Design the socket that also carries a vacuum sensor's electronics. Depths run from its mouth.

- Plug: seals in a 14.3 mm bore to 8.9 mm. Its keyed nose, 8.3 mm wide narrowing to 6.6, reaches 17.5 mm; a groove on its latch side takes a 1.4 mm rib. Its latch hooks at 8.6 mm, up to 10.9 mm off axis.
- Three blades, 1.5 x 0.76 mm, from 10.4 to 25.4 mm: two 1.2 mm latchward of the axis and 1.8 mm either side, one 2 mm opposite.
- Brass cup, 21.6 mm bore: grips from 19.0 to 21.4 mm. Beyond, its bore is 18.4 mm, with four 2.6 mm notches, 21.1 mm across.
- Inside: a 15.2 mm board from 23.8 to 24.6 mm, with a tongue 7 mm wide that reaches 8.7 mm off axis latchward, and an 18 mm cell from 26.0 mm, pushing back with 410 N. The cell's wires, latchward, are soldered last, through the tongue.
- Case lead: a 0.4 mm wire from the board, 160° clockwise from the latch as seen from the mouth. It runs out to the cup's step at 21.4 mm, where the cup's grip pinches it.

Loads: 75 N plugging, 150 N sideways at 2 mm. Oil mist, -40 to 100 °C; 20,000 yearly.

One injection moulding in 30% glass-filled PBT does all of this: it insulates, resists oil and stays stiff when warm. It is moulded round the blades, whose shoulders are buried in a 2.4 mm floor.

A 21.3 mm flange, 2.4 mm thick, takes the cup's grip. Beyond it a skirt has one step for the board and one for the cell. The cell's 410 N spreads over about 40 mm² of the skirt's end, some 10 MPa. Four dogs, 2.3 mm wide, fill the notches against twisting. They stand 1.2 mm past the skirt and centre the cell with 0.1 mm play.

A window 7.6 mm wide in the skirt takes the board's tongue and lets the iron reach the cell's wires. A 1.2 mm slot, sunk 0.25 mm into the flange, takes the case lead and leaves 0.15 mm of it to be pinched. The neck has 1.3 mm walls, and the side knock bends it at under 20 MPa. A ramped lug with a steep back holds the latch.

Shroud and neck are formed by two slides, with 2° of draft. The socket has 0.6°.

The part in CadQuery (millimetres):

```python
"""Connector housing."""

import cadquery as cq
from math import radians, tan

EDGE, ROOT_R, PLAY = 0.2, 0.4, 0.1
CUP_D = 23.2
LIP_R = 2
LIP_T = 0.8
FLANGE_T = 2.4
SEAT_Z = 11
DOGS, DOG_D, DOG_W, NEST_L = 4, 20.8, 2.3, 1.2  # dogs take a twist of the plug, and their tips centre the cell
MOULD_PLAY = 0.3  # round the housing's flange and dogs in the body, and round the board in the skirt
CELL_LIFT = 0.2  # the O-ring, squeezed by 25%, holds the cell against the skirt and this far off the brass
CUP_BORE = CUP_D - 2 * LIP_T
CELL_D = 18
BASE_T = 2.6
DIAPHRAGM_T = 0.38
GAP = 0.015
LEAD_D = 0.4
BOARD_D, BOARD_T, STANDOFF = 15.2, 0.8, 1.4
TONGUE_W = 7
CASE_ANGLE = 160
CASE_SLOT = 1.2
PINCH = 0.15
SHROUD_D, SHROUD_L, SHROUD_R, MOUTH_D, MOUTH_L, MOUTH_R = 16.6, 10.2, 0.9, 16, 2, 0.3
SEAL_BORE, SEAL_DEPTH, LEAD_IN, WALL, DRAFT, SLIDE_DRAFT = 14.3, 8.9, 15, 1.3, 0.6, 2
NECK_W, KEEL_W, KEEL_DROP, KEEL_R, WAIST_DROP, WAIST_L = 11.2, 9.5, 6.5, 3.8, 0.6, 1.6
LUG_W, LUG_H, LUG_R, LUG_TOP, LAND_H = 2.6, 2.6, 0.4, 0.9, 0.05
LAND_FRONT, LUG_FRONT, LUG_PEAK, LUG_BACK = 2.5, 6, 7.9, 8.6
KEY_W, KEY_H, KEY_R = 1.4, 2.5, 0.6
LIP_AT = 18.2
POCKET_DEPTH, FLOOR_T, SKIRT_BORE, GATE_FLAT = 17.8, 2.4, 14.2, 0.2
FLANGE_D, FLANGE_Z = CUP_BORE - MOULD_PLAY, LIP_AT + LIP_T
SKIRT_Z, CEILING_Z = FLANGE_Z + FLANGE_T, POCKET_DEPTH + FLOOR_T
BLADE_W, BLADE_T, TIP_W, TIP_T, TIP_L = 1.5, 0.76, 0.6, 0.4, 1.2  # the tip is ground thin, not coined
TIP_AT = SEAL_DEPTH + 1.5  # the key stops a wrongly turned plug short of the tips
BLADE_PITCH, PAIR_X, SINGLE_X = 3.6, 1.2, -2
BLADES = {"GND": (PAIR_X, -BLADE_PITCH / 2), "+5V": (PAIR_X, BLADE_PITCH / 2), "SIG": (SINGLE_X, 0)}
ANCHOR_W, ANCHOR_L, TAIL_W, TAIL_PROUD = 2.4, 1.2, 1.2, 0.8
ANCHOR_Z = POCKET_DEPTH + (FLOOR_T - ANCHOR_L) / 2 - TIP_AT
LEAD_IN_SLOPE = tan(radians(LEAD_IN))
SEAT_AT = LIP_AT + SEAT_Z
DIAPHRAGM_AT = SEAT_AT - CELL_LIFT - DIAPHRAGM_T
BASE_AT = DIAPHRAGM_AT - GAP - BASE_T
BOARD_AT = BASE_AT - STANDOFF
TAILS_AT = BOARD_AT + TAIL_PROUD
TERMINAL_L, DOG_L = TAILS_AT - TIP_AT, BASE_AT + NEST_L - SKIRT_Z


def section(corners):
    """A closed outline; a third number rounds its corner."""
    sketch = cq.Sketch().polygon([c[:2] for c in [*corners, corners[0]]])
    for x, y, radius in (c for c in corners if len(c) == 3):
        sketch = sketch.vertices(cq.selectors.NearestToPointSelector((x, y, 0))).fillet(radius).reset()
    return sketch


def turned(corners):
    """A closed outline of radius and height, revolved about Z."""
    return cq.Workplane("XZ").placeSketch(section(corners)).revolve()


def dogs():
    """Round-ended ribs that stand out from the skirt."""
    return (
        cq.Workplane("XY", origin=(0, 0, SKIRT_Z))
        .polarArray(DOG_D / 2 - DOG_W, 180 / DOGS, 360, DOGS)
        .slot2D(2 * DOG_W, DOG_W)
        .extrude(DOG_L, taper=DRAFT)
    )


def terminal_outline():
    """The blank, from the tip over the anchor to the solder tail and back."""
    side = [(TIP_W / 2, 0, EDGE), (BLADE_W / 2, TIP_L), (BLADE_W / 2, ANCHOR_Z, EDGE), (ANCHOR_W / 2, ANCHOR_Z, EDGE),
            (ANCHOR_W / 2, ANCHOR_Z + ANCHOR_L, EDGE), (TAIL_W / 2, ANCHOR_Z + ANCHOR_L, EDGE), (TAIL_W / 2, TERMINAL_L, ROOT_R)]
    return side + [(-y, *rest) for y, *rest in side[::-1]]


def make_terminal():
    terminal = cq.Workplane("YZ").placeSketch(section(terminal_outline())).extrude(BLADE_T / 2, both=True)
    for side in (-1, 1):  # the lead-in that opens the plug's contact
        wedge = [(side * TIP_T / 2, 0), (side * BLADE_T / 2, 0), (side * BLADE_T / 2, TIP_L)]
        terminal = terminal.cut(cq.Workplane("XZ").polyline(wedge).close().extrude(BLADE_W, both=True))
    return terminal


def neck_outline(inset=0):
    """Two flats and a narrower keel that keys the plug; open toward the lug."""
    side = [(SHROUD_D, NECK_W / 2 - inset), (-WAIST_DROP, NECK_W / 2 - inset, WALL),
            (-WAIST_DROP - WAIST_L, KEEL_W / 2 - inset, WALL), (inset - KEEL_DROP, KEEL_W / 2 - inset, KEEL_R - inset)]
    return section(side + [(x, -y, *rest) for x, y, *rest in side[::-1]])


def housing_outside():
    """The connector housing before it is hollowed."""
    r, slope = SHROUD_D / 2, tan(radians(SLIDE_DRAFT))
    crown_r = CUP_D / 2 - LIP_R - PLAY
    # the room round the neck
    waist = turned([(0, SHROUD_L + r * slope), (2 * r, SHROUD_L - r * slope), (2 * r, SKIRT_Z), (0, SKIRT_Z)])
    waist = waist.cut(cq.Workplane("XY").placeSketch(neck_outline()).extrude(SKIRT_Z))

    solid = (
        turned([(0, 0), (MOUTH_D / 2, 0, MOUTH_R), (r, MOUTH_L), (r, CEILING_Z), (0, CEILING_Z)])
        .cut(waist)
        .edges()
        .filter(lambda e: abs(e.Center().z - SHROUD_L) < 0.001 and e.Length() > r)
        .fillet(SHROUD_R)
    )
    foot = [(0, FLANGE_Z - crown_r * slope), (crown_r, FLANGE_Z), (FLANGE_D / 2, FLANGE_Z, LIP_R - LIP_T - MOULD_PLAY / 2),
            (FLANGE_D / 2, SKIRT_Z), (CELL_D / 2 + PLAY, SKIRT_Z, ROOT_R), (CELL_D / 2, BASE_AT), (0, BASE_AT)]
    solid = solid.union(turned(foot)).union(dogs())
    gate = (
        cq.Workplane("YZ", origin=(GATE_FLAT - FLANGE_D / 2, 0, 0))
        .rect(FLANGE_D, 2 * SEAT_AT)
        .extrude(-FLANGE_T)
    )
    solid = solid.cut(gate)  # keeps the gate's scar clear of the cup
    lug = [(r - WALL, LAND_FRONT), (r + LAND_H, LAND_FRONT), (r + LAND_H, LUG_FRONT, ROOT_R),
           (r + LUG_H, LUG_PEAK - LUG_TOP / 2, LUG_R), (r + LUG_H, LUG_PEAK + LUG_TOP / 2, LUG_R), (r - WALL, LUG_BACK)]
    return solid.union(cq.Workplane("XZ").placeSketch(section(lug)).extrude(LUG_W / 2, both=True))


def socket_room():
    """The keyed pocket for the plug's nose, and the round bore for its seal."""
    taper, lead_in = SEAL_DEPTH * tan(radians(DRAFT)), EDGE / LEAD_IN_SLOPE
    pocket = (
        neck_outline(WALL)
        .circle(SEAL_BORE / 2 - EDGE, mode="i")
        .push([(SEAL_BORE / 2, 0)])  # key rib under the lug
        .rect(2 * KEY_H, KEY_W, mode="s")
        .reset()
        .vertices(cq.selectors.BoxSelector((WALL, -SEAL_BORE, -1), (SEAL_BORE, SEAL_BORE, 1)))
        .fillet(KEY_R)
        .reset()
    )
    # the pocket has its nominal size at SEAL_DEPTH, and is wider by the draft at the mouth
    room = (
        cq.Workplane("XY")
        .add(pocket.wires().val())
        .toPending()
        .offset2D(taper)
        .extrude(POCKET_DEPTH, taper=DRAFT)
        .faces(">Z")
        .edges()
        .fillet(ROOT_R)
    )
    bore = turned([(0, 0), (SEAL_BORE / 2 + EDGE, 0), (SEAL_BORE / 2, lead_in),
                   (SEAL_BORE / 2 - taper, SEAL_DEPTH, ROOT_R), (0, SEAL_DEPTH)])
    return room.union(bore)


def circuit_room():
    """The hollow in the skirt with its steps for board and cell, the soldering window and the case lead's slot."""
    shelf_z, board_r, cell_r = BOARD_AT - BOARD_T, (BOARD_D + MOULD_PLAY) / 2, CELL_D / 2 + PLAY
    room = turned([(0, CEILING_Z), (SKIRT_BORE / 2 - PLAY, CEILING_Z, ROOT_R), (SKIRT_BORE / 2, shelf_z),
                   (board_r, shelf_z), (board_r + PLAY, BASE_AT), (cell_r, BASE_AT),
                   (cell_r + PLAY, BASE_AT + NEST_L), (0, BASE_AT + NEST_L)])
    for turn, width, z in ((0, TONGUE_W + 2 * MOULD_PLAY, SKIRT_Z), (CASE_ANGLE, CASE_SLOT, SKIRT_Z - LEAD_D + PINCH)):
        slot = (
            cq.Workplane("XY", origin=(0, 0, z))
            .center(CUP_BORE / 4, 0)
            .rect(CUP_BORE / 2, width)
            .extrude(BASE_AT - z, taper=-DRAFT)
            .rotate((0, 0, 0), (0, 0, 1), turn)
        )
        room = room.union(slot)
    return room


housing = housing_outside().cut(socket_room()).cut(circuit_room())
terminal = make_terminal()
for x, y in BLADES.values():
    housing = housing.cut(terminal.translate((x, y, TIP_AT)))

result = housing
```
